- This fuselage length of a drone joins both wings and houses the pusher motor. S is mm behind the nose, X from the centreline, Z above ground.
- S 815: 276 wide, or 378 over the wing fillets, Z 160 to 413; the body ahead has a glued tongue. It ends at S 1130.
- Wing joiners slide through: 35.8 mm tube at S 836, Z 352.5, and 15.9 mm at S 965, Z 348. An M4 thumb screw holds each from above.
- Each wing brings up to 208 N of lift and 57 N m of twist. Its root rib is glued on at X ±189 and stays; the wing itself comes off at X ±218. A 6 mm signal lead comes in through the rib at S 900, Z 351. A tongue 14 × 8 enters at S 1000, Z 341 to 349, with an M4 screw at X ±183.
- Motor 50 × 62 at Z 338, on a plate at S 1130 with M3 at X ±48, Z 333 and 343; thrust 115 N forward. Three 6 mm leads pass beside it. Its controller takes M3 at X ±24, S 1030, Z 262. Both need air.
- Top cover: X ±97 to S 987; M3 at X ±44, S 965.
- Belly carrier below Z 225 to S 963: M4 at X ±103, S 923; 5 mm pegs at X ±116, S 878.
- Equipment deck: M3 at X ±74, S 941, Z 323.
- 40 a year.

Both joiners pass through this one body, so the wings' twist closes within it as a pair of forces: 57 N m over 129 mm is 440 N. Each joiner runs in a full-width sleeve with a 0.8 mm wall and 0.4 mm of play on diameter, which spreads that force and lets the tube slide out.

The body is sintered PA12, built standing on end. Its skin is 1.0 mm, and the wing fillets are part of it. Frames and rims of 1.5 mm edge the large openings above and below.

The motor sits in a 58 mm nacelle. Its plate goes on from behind, so the 115 N presses it onto two solid seats and the screws need not pull. A 1 mm wall at X 28.4 keeps the leads off the turning bell. Warm air leaves by two vents of 21 × 33 mm and the louvres behind them.

The sockets for the wing tongues lie under sloping wells, open to a screwdriver from above. Square peg holes of 5.8 mm leave the carrier's pegs room.

The part in CadQuery (millimetres):

```python
"""Rear body. A station is S, the distance behind the nose, and lies at y = -S; x is X and z is Z."""

import cadquery as cq
import math

SIDES = (1, -1)  # right, left
WALL = 1.0
RIB = 0.8
LAND = 1.5
PLAY = 0.2
SLIDE = 0.4
INSERT_LENGTH = 6
CLEAR = {2: 2.4, 3: 3.4, 4: 4.5}  # clearance holes for metric screws
HULL = [(-7, 10, 295, 309, 302, 2.2, 2.2), (0, 25, 283, 320, 302, 2.2, 2.2), (14, 48, 265, 335, 302, 2.3, 2.3), (54, 77, 240, 357, 302, 2.5, 2.5),
        (100, 96, 221, 373, 302, 2.6, 2.7), (170, 115, 199, 391, 302, 2.7, 2.9), (298, 137, 171, 412, 302, 2.7, 3.1), (458, 150, 155, 423, 302, 2.7, 3.2),
        (570, 153, 152, 425, 302, 2.7, 3.2), (700, 147, 153, 422, 304, 2.7, 3.2), (815, 138, 160, 413, 310, 2.7, 3.2), (920, 128, 179, 399, 320, 2.7, 3.1),
        (1000, 118, 214, 384, 330, 2.7, 2.9), (1060, 104, 262, 368, 335, 2.7, 2.7), (1100, 87, 299, 358, 337, 2.7, 2.7), (1130, 68, 325, 351, 338, 2.7, 2.7)]
FRONT_JOINT = 520
MID_JOINT = 815
HULL_END = 1130
RIM, FRAME_DEPTH = 11, 13  # width of the rims round openings and of the ring frames
COVER_HALF, COVER_REAR, COVER_LEDGE = 97, 987, (388, 365)  # the ledge's height at the front and rear
BAR_STATION = 965
BAR_SEAT = 384
BAR_SCREW = 44
VENT_X, VENT_STATION, VENT = 62, 1062, (21, 33)
LOUVRES = (1092, 1102, 1112)
SLOT_X, SLOT_STATIONS, SLOT_WIDTH = 183, (987, 1055), 9  # wells over the wing locks
BUTTON_STATION, BUTTON = 1068, (11, 1.5)  # the round boss behind each well: diameter and height
CARRIER_STATIONS = (585, 963)
CARRIER_TOP = 225
RAIL_STATIONS = (599, 918)
RAIL_STOP = (4, 16)
CARRIER_FRAME = (2, 22)
CARRIER_SCREWS = (640, RAIL_STATIONS[1] + RAIL_STOP[0] + CARRIER_FRAME[0] / 2)  # the carrier's front and rear screws; only the rear pair enters this body
CARRIER_PEG = (5, 878)
DECK_Z = 322
DECK_SHEET = 1.21
DECK_TOP = DECK_Z + DECK_SHEET
DECK_BEAMS, DECK_SCREW_X, BEAM_Z = (690, 941), 74, 343  # the deck hangs on posts under two beams, whose knees rise to the hull's shoulders
ESC_SCREW = 24
PUSHER_ESC_STATION, PUSHER_ESC_Z = 1030, 262  # across the fuselage's tail, in the cooling air
BRANCH_LEAD = 6
PHASE_PITCH = BRANCH_LEAD + 0.2
WING = [(218, 708, 1085), (1350, 752, 1085)]
FILLET = [(60, 600, 1128, 66), (72, 596, 1127, 70), (100, 590, 1116, 72), (130, 596, 1103, 62), (148, 618, 1095, 55), (160, 653, 1090, 52), (175, 678, 1086, 50),
          (195, 697, 1085, 48), (218, 708, 1085, 47)]
CAMBER, INCIDENCE, TRAILING_Z, TRAILING_EDGE = 0.025, 2, 336, 1.2
ROOT_RIB = 189
ROOT = 218
MAIN_JOINER, REAR_JOINER = (836, 352.5, 35.8), (965, 348, 15.9)  # station, height and diameter
JOINERS = (MAIN_JOINER, REAR_JOINER)
JOINER_BOSS = 9
LOCK_STATION, LOCK_Z, TONGUE = 1000, (341, 349), 14  # tongues that lock the wings on
SIGNAL_PLUG_STATION = 900
PLUG_Z = 351
PUSHER_Z, NACELLE_D, NACELLE_FRONT = 338, 58, 1040
FIREWALL_SCREWS = [(side * 48, z) for side in SIDES for z in (-5, 5)]
PHASE_X, GUARD = 41, (28.4, (1056, 1119))  # the motor's leads run forward outside a wall that keeps them off the bell: its offset and stations


def at(x, station, z):
    return cq.Vector(x, -station, z)


def block(xs=(-2000, 2000), stations=(-100, 2000), zs=(0, 700)):
    (x0, x1), (s0, s1), (z0, z1) = sorted(xs), sorted(stations), sorted(zs)
    return cq.Workplane("XY", origin=(x0, -s1, z0)).box(x1 - x0, s1 - s0, z1 - z0, centered=False)


def rod(start, end, d):
    way = end - start
    return cq.Workplane(cq.Plane(start, normal=way)).circle(d / 2).extrude(way.Length)


def post(x, station, zs, d):
    return rod(at(x, station, zs[0]), at(x, station, zs[1]), d)


def about(middle, size):
    return middle - size / 2, middle + size / 2


def together(*parts):
    """All the solids of the parts on one stack, to be joined or cut in one go."""
    return cq.Workplane("XY").newObject([solid for part in parts for solid in part.solids().vals()])


def both_sides(shape):
    return together(shape, shape.mirror("YZ"))


def pad(x, station, size, radius, zs):
    """An upright prism with round corners."""
    return cq.Workplane("XY", origin=(x, -station, zs[0])).rect(*size).extrude(zs[1] - zs[0]).edges("|Z").fillet(radius)


def insert_hole(place, way, size):
    """For a heat-set insert whose face lies at place and looks along way."""
    return rod(place, place - cq.Vector(way) * (INSERT_LENGTH + 1.5), size + 1)


def hollow(body, room):
    """The body less a room that lies within it and opens into its flat faces."""
    outside, inside = body.faces().vals(), room.faces().vals()
    walls = inside + outside
    ends = [face for face in inside if face.geomType() == "PLANE"]
    for face in [face for face in outside if face.geomType() == "PLANE"]:
        middle, normal = face.Center(), face.normalAt()
        mouths = [end for end in ends if abs((end.Center() - middle).dot(normal)) < 1e-4 and abs(end.normalAt().dot(normal)) > 0.9999
                  and face.distance(end.Vertices()[0]) < 1e-4]
        if mouths:
            walls = [wall for wall in walls if wall not in (face, *mouths)] + list(face.cut(*mouths).Faces())
    return cq.Workplane(obj=cq.Solid.makeSolid(cq.Shell.makeShell(walls)))


def faired(rows, t):
    """The row at t, on curves that pass through the given rows and never overshoot them."""
    last = len(rows) - 1
    k = min(max(sum(row[0] <= t for row in rows) - 1, 0), last - 1)
    step = rows[k + 1][0] - rows[k][0]
    u = (t - rows[k][0]) / step

    def slope(i, j):
        p, q = ((rows[n + 1][j] - rows[n][j]) / (rows[n + 1][0] - rows[n][0]) for n in (max(i - 1, 0), min(i, last - 1)))
        return 2 * p * q / (p + q) if p * q > 0 else 0

    return [(1 - u) ** 2 * ((1 + 2 * u) * rows[k][j] + u * step * slope(k, j)) + u * u * ((3 - 2 * u) * rows[k + 1][j] - (1 - u) * step * slope(k + 1, j)) for j in range(1, len(rows[0]))]


def spaced(rows, start, end, step):
    """Places for the sections of a loft, at even steps along its outline."""
    fine = [start + (end - start) * k / 400 for k in range(401)]
    run = [0]
    for a, b in zip(fine, fine[1:]):
        run.append(run[-1] + math.hypot(b - a, faired(rows, b)[0] - faired(rows, a)[0]))
    count = math.ceil(run[-1] / step)
    return [fine[sum(length <= run[-1] * k / count for length in run) - 1] for k in range(count)] + [end]


def oval_points(station):
    half, keel, crown, widest, above, below = faired(HULL, station)
    points = []
    for k in range(32):
        across, up = math.sin(k * math.pi / 16), -math.cos(k * math.pi / 16)
        full, high = (above, crown - widest) if up > 0 else (below, widest - keel)
        reach = (abs(across) ** full + abs(up) ** full) ** (-1 / full)
        points.append(at(half * reach * across, station, widest + high * reach * up))
    return points


def oval_section(station, wall):
    here, ahead, behind = (oval_points(station + shift) for shift in (0, -0.5, 0.5))
    points = []
    for k, point in enumerate(here):
        along = (here[(k + 1) % 32] - here[k - 1]).normalized()
        outward = cq.Vector(along.z, 0, -along.x)
        points.append(point - outward * (wall * math.hypot(1, (behind[k] - ahead[k]).dot(outward))))
    return cq.Wire.assembleEdges([cq.Edge.makeSpline(points, periodic=True, parameters=list(range(33)))])


def hull(start, end, wall=0):
    """A streamlined body between two stations, or what lies a wall inside it."""
    step = 12 if start < 50 or end > 1100 else 30
    return cq.Workplane(obj=cq.Solid.makeLoft([oval_section(station, wall) for station in spaced(HULL, start, end, step)]))


def hull_half_width(station, z):
    half, keel, crown, widest, above, below = faired(HULL, station)
    full, high = (above, crown - widest) if z > widest else (below, widest - keel)
    return half * (1 - (abs(z - widest) / high) ** full) ** (1 / full)


def bay_opening(grow=0):
    """Cuts across the fuselage from a sill to beyond its bottom, with round corners at the sill."""
    opening = block((-250, 250), (CARRIER_STATIONS[0] - grow, CARRIER_STATIONS[1] + grow), (100, CARRIER_TOP + grow))
    return opening.edges("|X and >Z and >Y").fillet(25 + grow).edges("|X and >Z and <Y").fillet(20 + grow)


def wing_foil(x):
    """Leading edge, trailing edge, thickness and camber in the wing's fillet."""
    leading, trailing, thick = faired(FILLET, x)
    return leading, trailing, thick, CAMBER * (WING[0][2] - WING[0][1])


def foil_heights(foil, station):
    """Lower and upper surface of a NACA four-digit section."""
    leading, trailing, thick, camber = foil
    u = max((station - leading) / (trailing - leading), 0)
    half = 5 * thick * (0.2969 * math.sqrt(u) - 0.126 * u - 0.3516 * u ** 2 + 0.2843 * u ** 3 - 0.1036 * u ** 4) + u * TRAILING_EDGE / 2
    mean = TRAILING_Z + (trailing - station) * math.tan(math.radians(INCIDENCE)) + 4 * camber * u * (1 - u)
    return mean - half, mean + half


def foil_section(x, wall=0):
    """The section, or what lies a wall inside it."""
    foil = wing_foil(x)
    leading, end = foil[:2]
    chord = end - leading
    sweep = wing_foil(x + 0.5)[0] - wing_foil(x - 0.5)[0]
    while wall > 0:
        low, high = foil_heights(foil, end)
        if high - low >= 2 * wall + 0.8:
            break
        end -= 0.1

    def outline(t):
        station = leading + (end - leading) * (1 - math.cos(t * math.pi / 2))
        return cq.Vector(station, foil_heights(foil, station)[1 if t > 0 else 0], 0)

    points = []
    for k in range(-16, 17):
        here, along = outline(k / 16), (outline(min(k / 16 + 0.002, 1)) - outline(max(k / 16 - 0.002, -1))).normalized()
        setback = wall * (math.hypot(1, sweep) - 1) * (1 - (here.x - leading) / chord) ** 4
        points.append(at(x, here.x + wall * along.y + setback, here.y - wall * along.x))
    return cq.Wire.assembleEdges([cq.Edge.makeSpline(points, parameters=list(range(33))), cq.Edge.makeLine(points[-1], points[0])])


def wing(start, end, wall=0):
    """The wing between two offsets, or what lies a wall inside it."""
    return cq.Workplane(obj=cq.Solid.makeLoft([foil_section(x, wall) for x in spaced(FILLET, start, end, 12)]))


def frame(station, thick=LAND, depth=FRAME_DEPTH):
    opening = cq.Solid.extrudeLinear(oval_section(station, depth), [], at(0, thick, 0))
    return block(about(0, 500), (station, station + thick)).cut(opening)


def rim(opening, grows, start, end):
    """A flat flange that follows the edge of an opening."""
    return opening(grows[1]).cut(opening(grows[0])).intersect(block(stations=(start, end))).cut(hull(start - 1, end + 1, RIM))


def carrier_screw_x(station):
    return round(hull_half_width(station, CARRIER_TOP)) - RIM


def carrier_peg():
    return round(hull_half_width(CARRIER_PEG[1], CARRIER_TOP)) - 6, CARRIER_PEG[1]


def screw_well(x, station, seat):
    """For an M3 screw from below, whose head bears at the height seat."""
    return post(x, station, (200, seat), 6.8).union(post(x, station, (seat - 1, seat + 8), CLEAR[3]))


def cross_beam(station, zs, face):
    """A T section from wall to wall, with its flange at the height face."""
    flange = (face, face + math.copysign(LAND, sum(zs) / 2 - face))
    return block(about(0, 400), about(station, LAND), zs).union(block(about(0, 400), about(station, 12), flange))


def nacelle(wall=0):
    return rod(at(0, NACELLE_FRONT, PUSHER_Z), at(0, HULL_END, PUSHER_Z), NACELLE_D - 2 * wall)


def centre_form():
    """The fuselage from the battery bay aft, with wing fillets and motor nacelle."""
    return hull(FRONT_JOINT, HULL_END).union(together(both_sides(wing(FILLET[0][0], ROOT_RIB)), nacelle()))


def fillet_room():
    pieces = wing(FILLET[1][0], ROOT_RIB - WALL, 1.15 * WALL).cut(hull(FRONT_JOINT, HULL_END)).solids().vals()
    return cq.Workplane(obj=max(pieces, key=lambda piece: piece.Volume()))


def root_passages(station, size):
    """The way for each wing's leads through the fuselage wall and the root plate."""
    return both_sides(cq.Workplane("YZ", origin=(110, -station, PLUG_Z)).rect(*size).extrude(ROOT_RIB - 109).edges("|X").fillet(5))


def bay_fittings(carrier, deck):
    """Bosses for the payload carrier, and a beam with knees and posts for the equipment deck: what stands, and the holes for their inserts."""
    x = carrier_screw_x(carrier)
    standing = together(
        both_sides(block((x - 5.5, 200), about(carrier, 11), (CARRIER_TOP - 1, CARRIER_TOP + 10))),
        cross_beam(deck, (BEAM_Z, BEAM_Z + 10), BEAM_Z),
        both_sides(block((DECK_SCREW_X, 200), about(deck, LAND), (BEAM_Z, 500))),
        both_sides(post(DECK_SCREW_X, deck, (DECK_TOP, BEAM_Z + 10), 9)),
    )
    holes = together(
        both_sides(insert_hole(at(x, carrier, CARRIER_TOP), (0, 0, -1), 4)),
        both_sides(insert_hole(at(DECK_SCREW_X, deck, DECK_TOP), (0, 0, -1), 3)),
    )
    return standing, holes


def sloping(stations, heights):
    """All that lies above the plane through two heights at two stations."""
    slope = (heights[1] - heights[0]) / (stations[1] - stations[0])
    ends = [(-station, heights[0] + slope * (station - stations[0])) for station in (stations[0] - 60, stations[1] + 60)]
    return cq.Workplane("YZ", origin=(-250, 0, 0)).polyline([*ends, (ends[1][0], 500), (ends[0][0], 500)]).close().extrude(500)


def cover_well(grow, sink=0):
    """The rear cover's outline, down to its ledge; its front corners lie ahead of the body's joint."""
    outline = pad(0, (MID_JOINT - 40 + COVER_REAR) / 2, (2 * (COVER_HALF + grow), COVER_REAR - MID_JOINT + 40 + 2 * grow), 12 + grow, (300, 490))
    return outline.intersect(sloping((MID_JOINT, COVER_REAR), [z - sink for z in COVER_LEDGE]))


def spar_rod(spar, offsets, grow=0):
    station, z, d = spar
    return rod(at(offsets[0], station, z), at(offsets[1], station, z), d + grow)


def tongue(offsets, grow=0):
    return block(offsets, about(LOCK_STATION, TONGUE + 2 * grow), (LOCK_Z[0] - grow, LOCK_Z[1] + grow / 2))


aft = block(stations=(MID_JOINT, 1200))
standing, holes = bay_fittings(CARRIER_SCREWS[1], DECK_BEAMS[1])
sleeves = together(*[spar_rod(spar, about(0, 2 * ROOT), SLIDE + 2 * RIB) for spar in JOINERS])  # the joiners slide out for transport
button_z = foil_heights(wing_foil(SLOT_X), BUTTON_STATION)[1]

# Wing locks: a socket for each tongue, under a well
lock = block((SLOT_X - 7.5, ROOT), (SLOT_STATIONS[0] - 1.5, SLOT_STATIONS[1] + 1.5))
slot = pad(SLOT_X, sum(SLOT_STATIONS) / 2, (SLOT_WIDTH, SLOT_STATIONS[1] - SLOT_STATIONS[0]), 4, (300, 400)).intersect(sloping(SLOT_STATIONS, (354, 340.5)))
keyway = slot.union(together(
    tongue((SLOT_X - 6.5, ROOT), PLAY),
    post(SLOT_X, LOCK_STATION, (LOCK_Z[1] + 2, 400), 8.4),
    post(SLOT_X, LOCK_STATION, (LOCK_Z[1], 400), CLEAR[4]),
))

room = hull(MID_JOINT, HULL_END - LAND, WALL).union(nacelle(LAND)).cut(together(
    frame(COVER_REAR + 8),
    rim(bay_opening, (-1, LAND), MID_JOINT - 1, CARRIER_STATIONS[1] + 6),
    cover_well(WALL, LAND).cut(cover_well(-8, 5)),
    standing,
    sleeves,
    block((GUARD[0], GUARD[0] + WALL), GUARD[1], (PUSHER_Z - 120, 400)),
    both_sides(post(ESC_SCREW, PUSHER_ESC_STATION, (200, PUSHER_ESC_Z), 10)),
    both_sides(block(about(FIREWALL_SCREWS[0][0], 9), (HULL_END - 10, HULL_END + 1), about(PUSHER_Z, 20))),  # seats of the firewall
))
side_room = fillet_room().intersect(aft).cut(together(lock, sleeves))

body = hollow(centre_form().intersect(aft), together(room, both_sides(side_room)))
body = body.cut(together(
    cover_well(0),
    bay_opening(),
    holes,
    both_sides(keyway),
    root_passages(SIGNAL_PLUG_STATION, (50, 18)),
    # Cooling air leaves by two vents and the louvres behind them
    both_sides(pad(VENT_X, VENT_STATION, VENT, 3, (PUSHER_Z + 8, 400))),
    *[both_sides(pad(VENT_X - 11, station, (34, 2.5), 1, (PUSHER_Z + 6, 400))) for station in LOUVRES],
    *[insert_hole(at(x, HULL_END, PUSHER_Z + z), at(0, 1, 0), 3) for x, z in FIREWALL_SCREWS],
    block((NACELLE_D / 2 - 10, PHASE_X + 1), (HULL_END - LAND - 0.5, HULL_END + 1), about(PUSHER_Z, 3 * PHASE_PITCH + 1)),  # the motor's leads go in by this notch, which the firewall covers
    both_sides(screw_well(ESC_SCREW, PUSHER_ESC_STATION, PUSHER_ESC_Z - 3)),
    both_sides(block(*[about(middle, CARRIER_PEG[0] + 2 * SLIDE) for middle in carrier_peg()], (CARRIER_TOP - 1, CARRIER_TOP + 4))),
))
body = body.union(both_sides(post(BAR_SCREW, BAR_STATION, (REAR_JOINER[1] + 3, BAR_SEAT - 2), 9)))
button = post(SLOT_X, BUTTON_STATION, (button_z - 1.5, button_z + BUTTON[1]), BUTTON[0]).faces(">Z").edges().fillet(1)
body = body.union(both_sides(button))
for station, z, d in JOINERS:
    top = z + d / 2 + JOINER_BOSS
    body = body.union(post(0, station, (z, top), 10))
    body = body.cut(together(insert_hole(at(0, station, top), (0, 0, 1), 4), post(0, station, (z, top), CLEAR[4])))
body = body.cut(together(
    both_sides(insert_hole(at(BAR_SCREW, BAR_STATION, BAR_SEAT - 2), (0, 0, 1), 3)),
    *[spar_rod(spar, about(0, 2 * ROOT), SLIDE) for spar in JOINERS],
))

result = body
```
